This is the fixed foot of a 250 kg robot arm. Datum: first axis, on the carriage's seat.

- Carriage: four M16 threads on a 360 mm square; two 12 mm pins, 20 high, at (±195, 135). The one at +195 is a diamond pin.
- Reducer, face at z 215: 176 pilot, nine M12 on a 140 circle, 8 mm diamond pin at radius 70. A 58 mm cable tube presses in centrally.
- Turret: starts at z 222, and at the motor's peak torque presses on an M20 stop pin at (0, −224) with 8 kN. In a crash it comes at 170 degrees a second, with 20 kg held up to 1.87 m out.
- Connector panel: upright at y −302, centre z 95, 300 x 126; M5, three by two, 142 and 108 apart.
- Battery hatch: 100 x 68 at (−96, −250), z 163; 32 deep below, shut off from the power contacts but for an 8 mm hole for its lead.
- Transport bracket: M6 at (70, −272) and (94, −272), z 163.
- Earth lead: M6 from below at (0, −47), z 194.

Tipping moment 2,700 N m, turning 1,800. Grease above, chips outside. Yearly: 100.

A drum, a square foot and a connector box in one piece call for a casting, and 100 a year suits sand moulds. I choose ductile iron: the screws bear on it directly, and its weight sits where the arm doesn't swing it.

The drum is 410 mm across. Its wall grows from 14 to 17 mm upward, so that the iron feeds toward the risers. Under the reducer is a 21 mm web, and the nine M12 screws come from below. Tipping puts 4 x 2,700/(9 x 0.14) = 8.6 kN on the worst one. The foot is 25 mm thick.

A post cast onto the drum's rear holds the stop pin. The 8 kN is the motor's push alone. In a crash the 20 kg alone bring 310 J, which at 8 kN would take 39 mm of give; the pin has far less, so the blow is several times harder. The arm's own swinging weight and the motor's rotor come on top of the 310 J. Pin and post must be checked for all of it before the arm runs. The connector box has walls of about 11 mm, and a cast well with a 7 mm floor keeps the battery apart from the power contacts. The well's iron runs into the box's side wall, 30 mm high and along its whole 68 mm: at the hatch's own width of 100 mm it would miss that wall by 1 mm, and no core holds so thin a blade of sand. A shallow sump under the reducer drains through an M6 port. Underside and top are milled from 3 mm of stock.

CAD program (CadQuery, mm):

```python
"""Base. The pattern maker rounds the casting's inside corners to R3; they are drawn sharp."""

import math
import cadquery as cq

PITCH = {3: 0.5, 4: 0.7, 5: 0.8, 6: 1, 8: 1.25, 10: 1.5, 12: 1.75, 16: 2, 20: 2.5, 36: 1.5}  # ISO 261 coarse; M36 is fine
CLEARANCE = {3: 3.4, 4: 4.5, 5: 5.5, 6: 6.6, 8: 9, 10: 11, 12: 13.5, 16: 17.5, 20: 22}  # ISO 273 medium
COUNTERBORE = {4: 8, 5: 10, 6: 11, 8: 15, 10: 18, 12: 20, 16: 34}
DRILL_POINT = 140
LEAD_IN = 0.5
DRAFT = 1.5
STOCK = 3
HUB_DOWEL = (8, 20)
BASE_PLATE, BASE_PLATE_T, BASE_BOLTS, BASE_R, BASE_H, BASE_WALL, BASE_CEILING = 450, 25, 360, 205, 220, 11, 194
BASE_BORE = 384  # at the underside: the drum's wall starts half as thick as the cast foot plate
PORCH_W = 320
PORCH_Y = -302
PORCH_H = 165
PANEL_Z = 95
POST_Y = -224
J1_FACE = 215
TUBE_SEAT = 58
LID_T = 3
STOP_BUMPER = (32, 28, 20)
ZERO_SLOT = (36, 8, 3)
RV_1_OUTPUT = 176
RV_1_OUTPUT_BOLTS = (12, 9, 140)  # thread, count, circle
RV_1_DOWEL_X = 70


def oblong(w, h, radius):
    return cq.Sketch().rect(w, h).vertices().fillet(radius)


def pocket(w, h, depth, radius, at):
    """A machined face with round corners, by the middle of its floor."""
    return cq.Workplane(origin=at).placeSketch(oblong(w, h, radius)).extrude(depth)


def blind(d, depth, core, deep):
    """A blind hole with its drill point, down from the origin."""
    point = core / 2 / math.tan(math.radians(DRILL_POINT / 2))
    return (
        cq.Workplane("XZ")
        .polyline([(0, 0), (d / 2, 0), (d / 2, -depth), (core / 2, -depth), (core / 2, -deep), (0, -deep - point)])
        .close()
        .revolve(360, (0, 0, 0), (0, 1, 0))
    )


def tapped(m, depth):
    return blind(m, depth, round(m - PITCH[m] + 0.01, 1), depth + 2 * PITCH[m])


def reamed(d, depth):
    return blind(d, depth, d - 0.2, depth + 0.5)


DOWELS = [(side * 195, 135) for side in (-1, 1)]
STRUT_BRACKET_HOLES = [(-42, 0), (-18, 0)]
STRUT_X, STRUT_Y, PORCH_FACE = 112, -272, PORCH_H - 2
SUMP_D, SUMP_FLOOR = 96, J1_FACE - 2  # under the J1 reducer, round the cable tube
HATCH_X, HATCH_Y = -96, -250
HATCH, WELL, WELL_WALL = (100, 68), (82, 50, 32), 7  # the battery's well is walled off from the power contacts
CLAMPS = (416, 210, 2, 2)  # for the fixture's screws

# The casting's skin
parting = (0, 0, BASE_PLATE_T)
skin = (
    cq.Workplane(origin=(0, PORCH_Y - 2 * STOCK + 100, BASE_PLATE_T))
    .placeSketch(oblong(PORCH_W, 200, 10))
    .extrude(PORCH_H - BASE_PLATE_T, taper=DRAFT)
    .faces(">Z")
    .edges()
    .fillet(5)
    .cut(cq.Workplane(origin=(0, PORCH_Y - 50, 100)).box(400, 100, 400))
    .union(cq.Workplane(origin=parting).circle(BASE_R).extrude(BASE_H + STOCK - BASE_PLATE_T, taper=DRAFT))
    .union(
        cq.Workplane(origin=(0, POST_Y + 10, BASE_PLATE_T))
        .placeSketch(oblong(52, 70, 12))
        .extrude(BASE_H + STOCK - BASE_PLATE_T, taper=DRAFT)
    )
    .union(
        cq.Workplane("YX", origin=parting)
        .placeSketch(oblong(BASE_PLATE, BASE_PLATE, 30))
        .extrude(BASE_PLATE_T + STOCK, taper=DRAFT)
    )
    # room for the clamp screws' heads
    .cut(cq.Workplane(origin=(0, 0, -STOCK)).rarray(*CLAMPS).circle(12).extrude(10, taper=10))
    .cut(
        cq.Workplane(origin=(HATCH_X, HATCH_Y, PORCH_FACE - WELL[2]))
        .placeSketch(oblong(WELL[0], WELL[1], 6))
        .extrude(WELL[2] + 3, taper=-DRAFT)
    )
)

# The hollow, which runs out past the casting's three openings. The drum's wall thickens toward the risers
past = 1
wide, roof, boss, hole = BASE_BORE / 2, BASE_H - 18, BASE_CEILING - STOCK, TUBE_SEAT / 2 - STOCK
room = (
    cq.Workplane(origin=(0, PORCH_Y + BASE_WALL, BASE_PLATE_T + BASE_WALL))
    .box(
        PORCH_W - 2 * BASE_WALL - 4,
        -100 - PORCH_Y - BASE_WALL,
        PORCH_H - BASE_PLATE_T - 2 * BASE_WALL,
        centered=(True, False, False),
    )
    .union(
        cq.Workplane("XZ")
        .polyline([
            (0, -STOCK - past),
            (wide, -STOCK - past),
            (wide, -STOCK),
            (wide - 8, roof - 12),
            (wide - 20, roof),
            (95, roof),
            (84, boss),
            (hole, boss),
            (hole, BASE_H + STOCK + past),
            (0, BASE_H + STOCK + past),
        ])
        .close()
        .revolve(360, (0, 0, 0), (0, 1, 0))
    )
    .union(
        cq.Workplane("XZ", origin=(0, PORCH_Y + 2 * BASE_WALL, PANEL_Z))
        .placeSketch(oblong(264, 90, 10))
        .extrude(2 * BASE_WALL + 2 * STOCK + past)
    )
    # runs into the box's side wall: no core holds a gap of 1 mm
    .cut(pocket(HATCH[0] + 12, HATCH[1], WELL[2], 10, (HATCH_X - 6, HATCH_Y, PORCH_FACE - WELL[2] - WELL_WALL)))
)

# witness of the gate
gate = cq.Workplane(origin=(BASE_PLATE / 2 + 0.5 - 1.5, 0, BASE_PLATE_T - 9)).box(3, 34, 18)

piece = skin.union(gate).cut(room)

# Machined faces and seats
piece = (
    piece
    .cut(cq.Workplane(origin=(0, 0, -STOCK / 2)).box(BASE_PLATE + 20, BASE_PLATE + 20, STOCK))
    .cut(cq.Workplane(origin=(0, 0, BASE_CEILING - STOCK)).circle(90).extrude(STOCK))
    .cut(cq.Workplane(origin=(0, -25, BASE_H + STOCK / 2)).box(2 * BASE_R, 2 * BASE_R + 60, STOCK))
    # seats of the reducer's output, the sump and the cable tube
    .cut(
        cq.Workplane("XZ")
        .polyline([
            (0, BASE_CEILING - STOCK - 1),
            (TUBE_SEAT / 2, BASE_CEILING - STOCK - 1),
            (TUBE_SEAT / 2, SUMP_FLOOR - LEAD_IN),
            (TUBE_SEAT / 2 + LEAD_IN, SUMP_FLOOR),
            (SUMP_D / 2, SUMP_FLOOR),
            (SUMP_D / 2, J1_FACE),
            (RV_1_OUTPUT / 2, J1_FACE),
            (RV_1_OUTPUT / 2, BASE_H - LEAD_IN),
            (RV_1_OUTPUT / 2 + LEAD_IN, BASE_H),
            (0, BASE_H),
        ])
        .close()
        .revolve(360, (0, 0, 0), (0, 1, 0))
    )
    .cut(pocket(90, 46, 2, 9, (STRUT_X - 16, STRUT_Y, PORCH_FACE)))
    # J1 to J3 have a slot on each side of their seam; a key enters both only at zero
    .cut(pocket(*ZERO_SLOT, 3, (BASE_R - 10, 0, BASE_H - ZERO_SLOT[2])))
    .cut(pocket(HATCH[0] + 4, HATCH[1] + 4, 2, 9, (HATCH_X, HATCH_Y, PORCH_FACE)))
)

# Through holes
m, count, circle = RV_1_OUTPUT_BOLTS
base_bolt_holes = (
    cq.Workplane()
    .rarray(BASE_BOLTS, BASE_BOLTS, 2, 2)
    .circle(CLEARANCE[16] / 2)
    .extrude(BASE_PLATE_T)
)
base_bolt_spots = (
    cq.Workplane(origin=(0, 0, BASE_PLATE_T - 1))
    .rarray(BASE_BOLTS, BASE_BOLTS, 2, 2)
    .circle(COUNTERBORE[16] / 2)
    .extrude(1)
)
piece = (
    piece
    .cut(
        cq.Workplane(origin=(0, 0, BASE_CEILING))
        .polarArray(circle / 2, 180 / count, 360, count)
        .circle(CLEARANCE[m] / 2)
        .extrude(J1_FACE - BASE_CEILING)
    )
    # takes a drain hose once the connector panel is off
    .cut(cq.Workplane(origin=(30, -30, BASE_CEILING)).circle(3).extrude(SUMP_FLOOR - BASE_CEILING))
    .cut(cq.Workplane().pushPoints(DOWELS).circle(6).extrude(BASE_PLATE_T))
    .cut(base_bolt_holes)
    .cut(base_bolt_spots)
    .cut(
        cq.Workplane(origin=(STRUT_X, STRUT_Y, PORCH_FACE))
        .pushPoints(STRUT_BRACKET_HOLES)
        .circle(3)
        .extrude(-(BASE_WALL - 2))
    )
    .cut(
        cq.Workplane(origin=(HATCH_X + 28, HATCH_Y + 12, PORCH_FACE - WELL[2]))
        .circle(4)
        .extrude(-WELL_WALL)
    )
    .cut(
        cq.Workplane("XZ", origin=(0, PORCH_Y, PANEL_Z))
        .rarray(142, 108, 3, 2)
        .circle(2.5)
        .extrude(-BASE_WALL)
    )
    .cut(cq.Workplane(origin=(0, 0, -STOCK)).rarray(*CLAMPS).circle(4.5).extrude(BASE_PLATE_T + STOCK))
)

# Blind holes
bumper_m = STOP_BUMPER[2]
piece = (
    piece
    .cut(tapped(6, 12).rotate((0, 0, 0), (1, 0, 0), 180).translate((0, -47, BASE_CEILING)))  # earth
    .cut(tapped(bumper_m, math.ceil(1.6 * bumper_m + 2 * PITCH[bumper_m])).translate((0, POST_Y, BASE_H)))
    # clocks a link on a reducer's output
    .cut(reamed(HUB_DOWEL[0], HUB_DOWEL[1] / 2).translate((RV_1_DOWEL_X, 0, J1_FACE)))
)
for x in (-1, 1):
    for y in (-1, 1):
        at = (HATCH_X + x * (HATCH[0] - 12) / 2, HATCH_Y + y * (HATCH[1] - 12) / 2, PORCH_FACE)
        piece = piece.cut(tapped(4, 9).translate(at))

result = piece
```
